A robot's neck bearing and its servo must be carried across an open frame. Datum is the neck's axis at the frame's top, y to the rear. The frame's two rails have outer faces at y = −58 and 178, each with M4 threads at x = ±16, z = −11. The bearing housing hangs with its top at z = 18: a 32 mm pilot, a 54 mm flange below, and three M4 threads on a 45 mm circle. The servo's case, 40.4 × 20 mm, is centred at (0, 60.1), with holes for M3 screws at x = ±5, y = 35.35 and 84.85. A gear guard is screwed on from below at (±23.5, 25) with 2.9 mm tapping screws. A push on the head puts 4.3 N m into the seat. Five are built a year.

Both rails offer upright faces, so a strip bent down at each end reaches them and is screwed on from outside. It is 58 mm wide, enough for the 54 mm flange. All its openings are in one laser-cut blank, so the bends can't shift neck and servo against each other. The servo has 0.3 mm of play each way in its window, by which the gears' mesh is set.

The head's push decides the thickness. The seat lies 58 mm from one support and 178 from the other, so the larger part of the moment is 4.3 × 178 / 236 = 3.2 N m. Beside the 32.3 mm hole 25.7 mm of width is left. At 3 mm thick that gives 3,240 / 38.6 = 84 MPa, and 5052-H32 yields at about 190. At 2 mm it would be 189 MPa.

This alloy also bends cold without cracking; the inside radius is 4 mm. The bridge is painted.

The model, in CadQuery:

```python
"""Neck bridge. The origin is on the neck's axis at the bridge's top, 18 above the frame's top."""

import cadquery as cq

FRAME_D = 240
FRAME_TOP = 420
ANGLE_WALL = 2
RIVET_EDGE = 11
RAIL_Y = FRAME_D / 2 - ANGLE_WALL
TAPPING_HOLE = 3.2
SPUR_MODULE = 1
NECK_Y = -60
BRIDGE_W, BRIDGE_T, BRIDGE_R, BRIDGE_TOP, BRIDGE_LOW, BRIDGE_SCREW_X = 58, 3, 4, 438, 386, 16
HOUSING_PILOT = 32
HOUSING_PCD = 45
NECK_TEETH = 50
NECK_GUARD_SCREWS = [(x, 25) for x in (-23.5, 23.5)]
SERVO_WINDOW = (-10.1, 41, 20.6)
SERVO_HOLES = [(x, y) for x in (-34.85, 14.65) for y in (-5, 5)]
CLEAR = {2: 2.4, 2.5: 2.9, 3: 3.4, 4: 4.5, 5: 5.5}


def bent(length, height, r):
    """A block across the frame, standing on the bridge's low edge, with its upper edges rounded."""
    return (
        cq.Workplane("XY", origin=(0, -NECK_Y, low))
        .box(BRIDGE_W, length, height, centered=(True, True, False))
        .edges("|X and >Z")
        .fillet(r)
    )


def on_servo(x, y):
    """A point of the neck servo, whose length lies along the bridge."""
    return (y, NECK_TEETH * SPUR_MODULE - x)


t, low = BRIDGE_T, BRIDGE_LOW - BRIDGE_TOP

bridge = bent(2 * (RAIL_Y + t), -low, BRIDGE_R + t).cut(bent(2 * RAIL_Y, -low - t, BRIDGE_R))

bridge = (
    bridge.faces(">Z")
    .workplane(origin=(0, 0, 0))
    .pushPoints([(0, 0)])
    .hole(HOUSING_PILOT + 0.3)
    .polarArray(HOUSING_PCD / 2, 30, 360, 3)
    .hole(CLEAR[4])
    .pushPoints([on_servo(SERVO_WINDOW[0], 0)])
    .rect(SERVO_WINDOW[2], SERVO_WINDOW[1])
    .cutThruAll()  # for a standard 40 x 20 servo
    .pushPoints([on_servo(*p) for p in SERVO_HOLES])
    .hole(CLEAR[3])
    .pushPoints(NECK_GUARD_SCREWS)
    .hole(TAPPING_HOLE)
)

# the frame screws, through both legs
result = (
    bridge.copyWorkplane(
        cq.Workplane("XZ", origin=(0, -RAIL_Y - t - NECK_Y, FRAME_TOP - RIVET_EDGE - BRIDGE_TOP))
    )
    .pushPoints([(-BRIDGE_SCREW_X, 0), (BRIDGE_SCREW_X, 0)])
    .hole(CLEAR[4])
)
```
